Machines often ship without the optional network card. Its opening in the rear panel must then be shut, so that nothing can be poked inside; a screwdriver may be needed to open it. The opening is 42 wide and 21 high. Taking its centre as datum, the panel has M2 threads 23.5 to the left and right. Other fittings and the case's rim leave 28 to the left, 27 to the right, and 14.5 above and below. The panel is flat there and painted. Nothing loads the piece beyond a fingertip. It is seen from behind the rack. Quantity: 4,000 a year.

A flat plate is enough. It is 52 x 26, which overlaps the opening by 5 at the ends and 2.5 above and below, and stays inside the free space on every side. Sheet of 1.0 galvanised steel lies flat under two screws and won't yield to a fingertip. Powder coat covers the cut edges, which are in sight.

Two 2.4 holes, 47 apart, clear the M2 screws. Only 1.3 of metal is left between each hole and the end of the plate. A die that pierced and blanked in one stroke would have a wall just as thin there, so the holes are pierced at one station and the plate is blanked at the next. The corners have a radius of 0.8, and tumbling takes off the burr.

The model, in build123d:

```python
"""Slot cover."""

from build123d import *

COVER_T = 1.0  # covers, straps, brackets
CLEAR = {2: 2.4, 2.5: 2.9, 3: 3.4, 4: 4.5, 5: 5.5}  # clearance holes
SLOT_COVER = (52, 26)
SLOT_SCREWS = 47


def across(pitch, at=(0, 0)):
    return [(at[0] - pitch / 2, at[1]), (at[0] + pitch / 2, at[1])]


def holes(spots, d, depth=None, face=Plane.XY):
    with Locations(face), Locations(*spots):
        Hole(d / 2, depth)


with BuildPart() as cover:
    with BuildSketch():
        RectangleRounded(*SLOT_COVER, 0.8)
    extrude(amount=COVER_T)
    holes(across(SLOT_SCREWS), CLEAR[2])

result = cover.part
```
